- Job: cover the top and rear of a drawout circuit breaker's cradle, and let the hot gas of a switching arc out to the rear, away from the operator.
- Datum: x from the cradle's middle, y back from its front, z up from its shelf.
- It sits between two side plates, inner faces at x ±260. M5 screws come through each from outside at y/z 139/423, 229/423, 279/374 and 281/346.
- In front, a top beam ends at y 110; its upper face is at z 432.
- A gas barrier hangs under it, top at z 430, with 5.5 mm holes at y 137, x -47.5, 57.5 and 162.5.
- The breaker below reaches z 393 and, at the hood's height, back to y 274. Gas rises from its lids at z 371, y 168 to 235.
- Load: a short gust of gas; its pressure is still to be measured.
- Indoors, -5 to 40 °C. 1,200 a year.

Hot gas has to be turned from upward to rearward, so top and rear wall are one sheet with a bend between them. It is 2 mm DC01, laser-cut, bent and powder-coated; steel doesn't soften in the gust as a plastic hood would.

The rear wall has 23 upright slits, 10 mm wide and 58 high, from z 357 to 415, which spans the level of the lids and the space above them. Together they open 23 × (48 × 10 + 79) = 12,900 mm². Bars of 11.3 mm remain between them.

Flanges along the top and the rear wall lie against the side plates and take four screws a side. A 2 mm sheet would hold only 2.5 turns of an M5 thread, so the flanges have 6.4 mm holes for clinch nuts. Three 5 mm holes in the top take the barrier's studs.

The top lies level with the beam and starts 1 mm behind it.

The model, in CadQuery:

```python
"""Arc hood."""

import cadquery as cq


def row(count, pitch, middle=0):
    return [middle + (k - (count - 1) / 2) * pitch for k in range(count)]


CLINCH_HOLE = {4: 5.4, 5: 6.4, 6: 8.7}  # for self-clinching nuts
PANEL_X = 57.5
HALF_W, HEIGHT, SIDE_T, SIDE_DEPTH = 264, 432, 4, 290
INNER = HALF_W - SIDE_T
BEAM_T = 2
HOOD_SCREWS = [(139, 423), (229, 423), (279, 374), (281, 346)]
HOOD_BOTTOM = 339
HOOD_SLITS = row(23, 21.3)
BARRIER_STUDS = [(x, 137) for x in row(3, 105, PANEL_X)]


def block(width, y, z, bends, radius):
    """Block centred on x, between two y and two z, with its bend edges rounded."""
    return (
        cq.Workplane("XY", origin=(0, y[0], z[0]))
        .box(width, y[1] - y[0], z[1] - z[0], centered=(True, False, False))
        .edges(bends)
        .fillet(radius)
    )


def folded(width, y, z, bends, inner_width, inner_y, inner_z):
    """Bent sheet: the inside radius is one thickness."""
    outer = block(width, y, z, bends, 2 * BEAM_T)
    return outer.cut(block(inner_width, inner_y, inner_z, bends, BEAM_T))


top, edge, back = HEIGHT - BEAM_T, INNER - BEAM_T, SIDE_DEPTH - BEAM_T

# top and back
hood = folded(
    2 * INNER - 12, (111, SIDE_DEPTH), (HOOD_BOTTOM, HEIGHT), ">Y and >Z",
    2 * INNER - 12, (111 - BEAM_T, back), (HOOD_BOTTOM - BEAM_T, top),
)

# top with its side flanges
hood = hood.union(
    folded(
        2 * INNER, (111, 283), (414, HEIGHT), "|Y and >Z",
        2 * edge, (111, 283), (414 - BEAM_T, top),
    )
)

# back with its side flanges
hood = hood.union(
    folded(
        2 * INNER, (270, SIDE_DEPTH), (HOOD_BOTTOM, 410), "|Z and >Y",
        2 * edge, (270 - BEAM_T, back), (HOOD_BOTTOM, 410),
    )
)

# slits in the back
hood = hood.cut(
    cq.Workplane("XZ", origin=(0, SIDE_DEPTH + 10, 0))
    .pushPoints([(x, (362 + 410) / 2) for x in HOOD_SLITS])
    .slot2D(410 - 362 + 10, 10, 90)
    .extrude(30)
)

# screw holes in the side flanges
hood = hood.cut(
    cq.Workplane("YZ")
    .pushPoints(HOOD_SCREWS)
    .circle(CLINCH_HOLE[5] / 2)
    .extrude(HALF_W + 10, both=True)
)

# barrier stud holes in the top
hood = hood.cut(
    cq.Workplane("XY", origin=(0, 0, HEIGHT - 10))
    .pushPoints(BARRIER_STUDS)
    .circle(5 / 2)
    .extrude(20)
)

result = hood
```
